The fingertip of a robotic middle finger is yours. It should pass for an adult's and continue the skin of the segment before it, which is 12.6 mm wide and 12.1 high at the joint.

Take the joint's axis as origin. The neighbour's tongue is 7.4 mm wide and rounded to 3 mm; a headed 2 mm pin, 11.5 mm long, goes through both parts and must be fast in yours. The finger is straight when your part meets an upright face 3 mm behind the axis, and it curls by 90 degrees. A return spring's 0.45 mm leg reaches 6 mm forward, 1.75 up and 1.8 aside, toward the thumb of a right hand.

The pull line, a 0.5 mm braid, arrives 2.5 mm below the axis and ends here, in a knot behind a brass bead 2.5 mm across and 1.5 long. It pulls with up to 32 N and must be replaceable. Keep within 25 mm of the axis. We make five a year, for indoor use.

The line decides the inside of this part. It enters over a rounded lip, runs through a drilled 1.6 mm channel and ends half-way to the tip, 11.25 mm from the axis. There a slot 4 mm long and 3 mm wide comes up from the pad. The bead measures 2.9 mm corner to corner, so it goes in through the slot, and the line's pull then holds it against the channel's mouth. A new line needs no other opening. The slot's length is for the knot: the bead's flat face meets the round end wall at its rim, so a plain 3 mm hole would leave 0.8 mm behind the bead, and a stopper knot in this braid takes about 1.5 mm. The slot reaches 1 mm further toward the tip, which leaves 1.8 mm.

The root is a fork with an 8 mm slot, 0.3 mm clear of the tongue on each side. Its 1.75 mm cheeks grip the pin, whose ends lie in small recesses. A funnelled hole takes the spring's leg. Below the axis the face slopes at 45.5 degrees, so that the joint can shut.

Outside, the skin narrows to a dome that ends about 22.5 mm out and rises slightly toward the nail. That shape, five times a year, is printed in ABS; only pivot and channel are drilled.

The part in build123d (millimetres):

```python
"""Middle distal."""

import math
from bisect import bisect
from functools import cache
from itertools import accumulate
from typing import NamedTuple
from build123d import *

SIDES = (1, -1)
FORE = (-1, 0, 0)
BASED = (Align.CENTER, Align.CENTER, Align.MIN)
GAP = 0.3  # between printed pieces that move
ROOF_GAP = 0.5  # over each lug, where the fork is printed on support
LEAD_CHAMFER = 0.3  # at the mouth of each seat and pocket
FAR = 30  # reach of a cut that runs out of the piece
LINE_D = 0.5
CHANNEL_D = 1.6
KNOT_D = 3
KNOT_ROOM = 1  # added to the bead's hole toward the tip, for the knot behind the bead
BELL_R = 2.5  # of a channel's flared mouth
LINE_SAG = (CHANNEL_D - LINE_D) / 2  # a taut line lies on the floor of its channel


class Spring(NamedTuple):
    wire: float
    coil_d: float
    turns: int
    legs: tuple  # rear, front
    preload: float  # degrees
    sleeve_d: float  # the bush that it hangs on


class Hinge(NamedTuple):
    """A tongue in a fork. A bush through the tongue's two lugs carries the torsion spring between them and turns on the pin."""
    radius: float
    pin_d: float
    pin_l: float
    arm: float  # tendon below the pin
    lip: float  # radius of the lips that the tendon runs over
    travel: float
    lug: float  # outer face of each lug
    spring: Spring
    lean: float = 0  # of the stop face


class Digit(NamedTuple):
    root: tuple  # first pivot
    fan: float  # toward the little finger
    dip: float  # toward the palm side
    roll: float
    lengths: tuple  # from pivot to pivot, and on to the tip
    hinges: tuple
    pins_from: tuple  # the side that each pin goes in from
    rows: tuple  # skin: distance from the root, width, underside, back


LEG_HOLE_D, COIL_GAP, HOOD_RISE = 1.4, 0.01, 3  # the last in degrees
KNUCKLE_SPRING, FINGER_SPRING = Spring(0.6, 7, 6, (4.2, 9), 37, 4.5), Spring(0.55, 5.8, 6, (3.5, 7), 41, 3.5)
TIP_SPRING = Spring(0.45, 3.7, 8, (2.6, 6), 45, 3)
KNUCKLE = Hinge(4, 3, 13, 5.6, 3, 90, 4.25, KNUCKLE_SPRING, 34)
FINGER_JOINT = Hinge(3.4, 2, 11.5, 4.4, 2.5, 90, 3.6, FINGER_SPRING)
TIP_JOINT = Hinge(3, 2, 11.5, 2.5, 1.5, 90, 3.7, TIP_SPRING)
FINGER_HINGES, DIGIT_FULLNESS = (KNUCKLE, FINGER_JOINT, TIP_JOINT), 2.3
SIDE_SEAM, SIDE_SEAM_W, SIDE_SEAM_DEPTH, SIDE_SEAM_ENDS = (2, -0.08), 0.45, 0.3, (4.5, 5.5)  # along each side of a finger's root segment: its level and slope
FINGERS = {
    "Index": Digit((-107, -24, 29), -3.5, 0, 0, (39.5, 24, 22.5), FINGER_HINGES, (1, -1, -1), (
        (-6, 16.4, -8.8, 8.2), (6, 16.4, -9, 7.8), (20, 14.8, -8.4, 6.8), (31, 14, -7.6, 6.5), (38, 14.2, -7.2, 6.8), (50, 13, -7, 6), (61, 12.6, -6.2, 6.1),
        (71, 12.4, -6.4, 5.4), (77, 11.4, -5.2, 5))),
    "Middle": Digit((-111.2, -3, 31.5), 4, 1, 4, (41.3, 27, 22.5), FINGER_HINGES, (1, -1, -1), (
        (-7.5, 17, -10.4, 7.8), (5.5, 17, -10.6, 7.6), (20.5, 15.6, -9.9, 6.7), (32.5, 14.6, -8.4, 6.6), (40.5, 14.2, -7.3, 6.8), (53.5, 13, -7, 6), (66.5, 12.6, -5.9, 6.2),
        (75.5, 12.4, -5.8, 5.8), (81.5, 11.4, -4.7, 5.6))),
    "Ring": Digit((-106.5, 17.7, 28.5), 14.3, 0.5, 8, (36, 27.5, 25.5), FINGER_HINGES, (-1, -1, -1), (
        (-7, 16.2, -9, 8.2), (5, 16.2, -9.4, 7.8), (18, 15, -8.8, 7), (28, 14.2, -7.6, 6.6), (35, 14, -7, 6.8), (48, 13, -6.8, 6), (62, 12.6, -6, 6.2),
        (72, 12.4, -5.6, 6), (79.5, 11.2, -4, 6.2))),
    "Little": Digit((-95, 36.8, 24.5), 13.3, 0.5, 12, (29, 17.5, 21.5), FINGER_HINGES, (-1, -1, -1), (
        (-5, 14.4, -7.8, 6.8), (7, 14, -7.8, 6.6), (17, 13, -7.2, 6), (27, 12.8, -6.4, 6.1), (36, 11.8, -6, 5.4), (45, 12.2, -5.6, 6),
        (53, 11.4, -5.2, 5.6), (59.5, 10, -3.4, 5.6))),
}
LANE = 12  # half the width of a finger's socket


def point(place, *at):
    return (place * Pos(*at)).position


def way(place, *along):
    return point(place, *along) - place.position


def even(rows, count):
    """Rows at even steps, on curves that pass through the given ones and never overshoot them."""
    steps = [math.hypot(b[0] - a[0], max(abs(v - u) for u, v in zip(a[1:5], b[1:5]))) for a, b in zip(rows, rows[1:])]
    rates = [[(v - u) / h for u, v in zip(a, b)] for a, b, h in zip(rows, rows[1:], steps)]
    slopes = [rates[0], *([2 * p * q / (p + q) if p * q > 0 else 0 for p, q in zip(a, b)] for a, b in zip(rates, rates[1:])), rates[-1]]
    out = []
    for i in range(count):
        s, k = i * sum(steps) / (count - 1), 0
        while k < len(steps) - 1 and s > steps[k]:
            s, k = s - steps[k], k + 1
        t, h = s / steps[k], steps[k]
        out.append([(1 + 2 * t) * (1 - t) ** 2 * a + t * (1 - t) ** 2 * h * p + t * t * (3 - 2 * t) * b + t * t * (t - 1) * h * q
                    for a, b, p, q in zip(rows[k], rows[k + 1], slopes[k], slopes[k + 1])])
    return out


def skin_section(x, y0, y1, z0, z1, fullness, points, relief):
    """A closed outline across x; fullness 2 is an ellipse. relief(x, y, up) lifts it."""
    fine = []
    for k in range(401):
        turn = math.pi * (k / 200 - 0.5)
        across, up = (math.copysign(abs(round(v, 9)) ** (2 / fullness), v) for v in (math.cos(turn), math.sin(turn)))
        y = (y0 + y1 + (y1 - y0) * across) / 2
        fine.append(Vector(x, y, (z0 + z1 + (z1 - z0) * up) / 2 + (relief(x, y, up) if relief else 0)))
    run = [0, *accumulate((b - a).length for a, b in zip(fine, fine[1:]))]
    spots = [(bisect(run, s := run[-1] * k / points) - 1, s) for k in range(points)]
    knots = [fine[i] + (fine[i + 1] - fine[i]) * ((s - run[i]) / (run[i + 1] - run[i])) for i, s in spots]
    return Wire([Edge.make_spline(knots, periodic=True, parameters=list(range(points + 1)))])


def skin(rows, count, points, relief=None):
    return Solid.make_loft([skin_section(*row, points, relief) for row in even(rows, count)])


@cache
def digit_skin(digit):
    """A whole finger, closed by a dome that rises a little toward the nail."""
    rows = [(x, -w / 2, w / 2, z0, z1, DIGIT_FULLNESS) for x, w, z0, z1 in digit.rows]
    x, _, half, z0, z1, _ = rows[-1]
    mid, high, dome = (z0 + z1) / 2, (z1 - z0) / 2, sum(digit.lengths) - x
    for share in (0.92, 0.8, 0.6, 0.4, 0.15):
        ahead = math.sqrt(1 - share ** 2)
        rows.append((x + dome * ahead, -half * share, half * share, mid + ahead / 2 - high * share, mid + ahead / 2 + high * share, 2.2))
    return skin(rows, 30, 12)


def side_plane(place, y=0):
    """Sketch plane with the x and z of a place; it faces -y."""
    return Plane(place * Pos(0, y, 0) * Rot(X=90))


def bore(start, end, d, before=0, past=0):
    """A round hole from one point to another."""
    start, run = Vector(start), Vector(end) - Vector(start)
    with Locations(Plane(start - run.normalized() * before, z_dir=run)):
        Cylinder(d / 2, run.length + before + past, align=BASED, mode=Mode.SUBTRACT)


def lead_in(at, out, d):
    """Chamfer at the mouth of a hole that opens toward out."""
    deep = 2 * LEAD_CHAMFER
    with Locations(Plane(Vector(at) - Vector(out) * deep, z_dir=out)):
        Cone(d / 2 - LEAD_CHAMFER, d / 2 + LEAD_CHAMFER + 0.05, deep + 0.05, align=BASED, mode=Mode.SUBTRACT)


def bell(at, out, radius=BELL_R, on=1.8):
    """A channel flares from at toward out, on an arc of 60 degrees, and runs on at that width."""
    throat = CHANNEL_D / 2 + 0.02
    arc = [(throat + radius * (1 - math.cos(a)), radius * math.sin(a)) for a in (0, math.pi / 6, math.pi / 3)]
    place, (wide, long) = Plane(at, z_dir=out).location, arc[-1]
    with BuildSketch() as section:
        with BuildLine():
            ThreePointArc(*arc)
            Polyline(arc[-1], (wide, long + on), (0, long + on), (0, 0), arc[0])
        make_face()
    revolve(side_plane(place) * section.sketch, Axis(at, out), mode=Mode.SUBTRACT)


def outline(points, radius=0):
    with BuildSketch() as sketch:
        with BuildLine():
            Polyline(*points, close=True)
        make_face()
        if radius:
            fillet(sketch.vertices(), radius)
    return sketch.sketch


def mitre(hinge):
    """Slope of the two faces under a pivot, which close at the end of its travel."""
    return math.tan(math.radians(hinge.travel / 2 + 0.5))


def stop_face(hinge):
    """From the level of the pin to above the back: here two segments butt when the finger is straight."""
    knee = hinge.radius + ROOF_GAP + GAP
    top = (-hinge.radius + (FAR - knee) * math.tan(math.radians(hinge.lean)), FAR)
    return [(-hinge.radius, 0), *([(-hinge.radius, knee)] if hinge.lean else []), top]


def behind_outline(hinge):
    with BuildSketch() as sketch:
        add(outline([(0, 0), *stop_face(hinge), (-4 * FAR, FAR), (-4 * FAR, -FAR), (FAR * mitre(hinge), -FAR)]))
        Circle(hinge.radius, mode=Mode.SUBTRACT)
    return sketch.sketch


def ahead_outline(hinge):
    with BuildSketch() as sketch:
        add(outline([(0, 0), (-FAR * mitre(hinge), -FAR), (4 * FAR, -FAR), (4 * FAR, FAR), *stop_face(hinge)[::-1]]))
        Circle(hinge.radius + GAP)
    return sketch.sketch


def corner_outline(radius):
    """The room that a lug sweeps: round ahead of the pin and above it, open behind and below."""
    with BuildSketch() as sketch:
        with Locations((radius, radius)):
            Rectangle(FAR, FAR, align=(Align.MAX, Align.MAX))
        fillet(sketch.vertices().sort_by(Axis((0, 0, 0), (1, 1, 0)))[-1], radius)
    return sketch.sketch


def lug_outline(hinge):
    with BuildSketch() as sketch:
        Circle(hinge.radius)
        Rectangle(hinge.radius + 1.5, 2 * hinge.radius, align=(Align.MAX, Align.CENTER))
    return sketch.sketch


def coil_width(spring):
    return spring.turns * (spring.wire + COIL_GAP)


def coil_sag(spring):
    """The legs press the coils down until they hang on the bush."""
    return (spring.coil_d - spring.wire - spring.sleeve_d) / 2 - 0.03


def leg_tip(hinge, s):
    """End of the spring's front (1) or rear (-1) leg."""
    spring = hinge.spring
    return s * spring.legs[s > 0], s * coil_width(spring) / 2, spring.coil_d / 2 - coil_sag(spring)


def fork(place, hinge):
    """Root end of a segment, with a funnelled hole for the spring's front leg, which bears on its roof."""
    extrude(side_plane(place) * behind_outline(hinge), 2 * FAR, both=True, mode=Mode.SUBTRACT)
    extrude(side_plane(place) * corner_outline(hinge.radius + ROOF_GAP), hinge.lug + GAP, both=True, mode=Mode.SUBTRACT)
    bore(point(place, 0, -FAR, 0), point(place, 0, FAR, 0), hinge.pin_d)
    x, y, z = leg_tip(hinge, 1)
    z -= (LEG_HOLE_D - hinge.spring.wire) / 2
    bore(point(place, hinge.radius / 2, y, z), point(place, x + 1, y, z), LEG_HOLE_D)
    with Locations(Plane(point(place, hinge.radius + 1.2, y, z + 0.1), z_dir=way(place, *FORE))):
        Cone(LEG_HOLE_D / 2 - 0.2, LEG_HOLE_D, 2.6, align=BASED, mode=Mode.SUBTRACT)


def socket(place, hinge, y0=-FAR, y1=FAR):
    """Clears the room of the next segment."""
    extrude(side_plane(place, y0) * ahead_outline(hinge), y1 - y0, dir=way(place, 0, 1, 0), mode=Mode.SUBTRACT)


def tongue(place, hinge):
    """Two lugs under one hood. Pushed up between them, the spring winds itself against the hood, which keeps it wound until the next segment takes its front leg."""
    spring, (rear, _, z) = hinge.spring, leg_tip(hinge, -1)
    extrude(side_plane(place) * lug_outline(hinge), hinge.lug, both=True)
    roof, back, front, low = z + spring.wire / 2, rear - coil_sag(spring) - 0.2, hinge.radius / 3, -max(hinge.radius + 2, hinge.arm)
    pocket = outline([(back, roof), (rear + 0.8, roof), (front, roof + (front - rear) * math.tan(math.radians(HOOD_RISE))), (front, hinge.radius),
                      (hinge.radius + 0.1, hinge.radius), (hinge.radius + 0.1, low), (back, low)])
    extrude(side_plane(place) * pocket, (coil_width(spring) + 1.5 * spring.wire) / 2, both=True, mode=Mode.SUBTRACT)
    bore(point(place, 0, -hinge.lug, 0), point(place, 0, hinge.lug, 0), spring.sleeve_d, 0.1, 0.1)


def lip_x(hinge):
    """Where the lips begin, ahead of the pivot and behind it. When the joint is shut they join in one arc."""
    return max((hinge.arm + LINE_D / 2 + hinge.lip) * mitre(hinge), hinge.radius + ROOF_GAP + hinge.lip / 2)


def mouth(place, hinge, s, y=0):
    """Middle of the tendon channel where it starts to flare, ahead of (1) or behind (-1) a pivot."""
    return point(place, s * lip_x(hinge), y, LINE_SAG - hinge.arm)


def lip(place, hinge, s, y=0):
    bell(mouth(place, hinge, s, y), way(place, -s, 0, 0), hinge.lip, max(lip_x(hinge) - hinge.lip - hinge.radius, 0) + 1)


def knot_x(digit):
    return digit.lengths[-1] / 2


def channel(digit, k):
    """Both ends of the tendon channel in segment k."""
    start = mouth(Location(), digit.hinges[k], 1)
    return start, mouth(Pos(digit.lengths[k], 0, 0), digit.hinges[k + 1], -1) if k + 1 < len(digit.hinges) else Vector(knot_x(digit), 0, start.Z)


def side_seams(digit):
    level, slope = SIDE_SEAM
    places = [SIDE_SEAM_ENDS[0] + (digit.lengths[0] - sum(SIDE_SEAM_ENDS)) * k / 6 for k in range(7)]
    rows = even([(x, w, z0, z1, 0) for x, w, z0, z1 in digit.rows], 200)
    floor = []
    for x in places:
        _, w, z0, z1, _ = min(rows, key=lambda row: abs(row[0] - x))
        floor.append((x, w / 2 * (1 - abs((2 * (level + slope * x) - z0 - z1) / (z1 - z0)) ** DIGIT_FULLNESS) ** (1 / DIGIT_FULLNESS) - SIDE_SEAM_DEPTH))
    for s in SIDES:
        groove = outline([(x, s * y) for x, y in (*floor, (places[-1] + 1, LANE), (places[0] - 1, LANE))])
        extrude(Plane((0, 0, level), x_dir=(1, 0, slope), z_dir=(-slope, 0, 1)) * groove, SIDE_SEAM_W / 2, both=True, mode=Mode.SUBTRACT)


digit = FINGERS["Middle"]
k = 2

here, there, hinge, (start, end) = Location(), Pos(digit.lengths[k], 0, 0), digit.hinges[k], channel(digit, k)
with BuildPart() as piece:
    add(Pos(-sum(digit.lengths[:k]), 0, 0) * digit_skin(digit))
    fork(here, hinge)
    for s in SIDES:
        extrude(side_plane(here, s * hinge.pin_l / 2) * corner_outline(hinge.radius - 0.6), FAR, dir=(0, s, 0), mode=Mode.SUBTRACT)
    lead_in((0, digit.pins_from[k] * hinge.pin_l / 2, 0), (0, digit.pins_from[k], 0), hinge.pin_d)
    if hinge == KNUCKLE:
        side_seams(digit)
    if k + 1 < len(digit.hinges):
        socket(there, digit.hinges[k + 1])
        tongue(there, digit.hinges[k + 1])
        lip(there, digit.hinges[k + 1], -1)
    else:
        with BuildSketch(Plane.XY.offset(end.Z + KNOT_D / 2)):  # the line's end bead and its knot lie under the pad
            with Locations((end.X + KNOT_ROOM / 2, 0)):
                SlotCenterToCenter(KNOT_ROOM, KNOT_D)
        extrude(amount=-FAR, mode=Mode.SUBTRACT)
    lip(here, hinge, 1)
    bore(start, end, CHANNEL_D, 1, 1)

result = piece.part
```
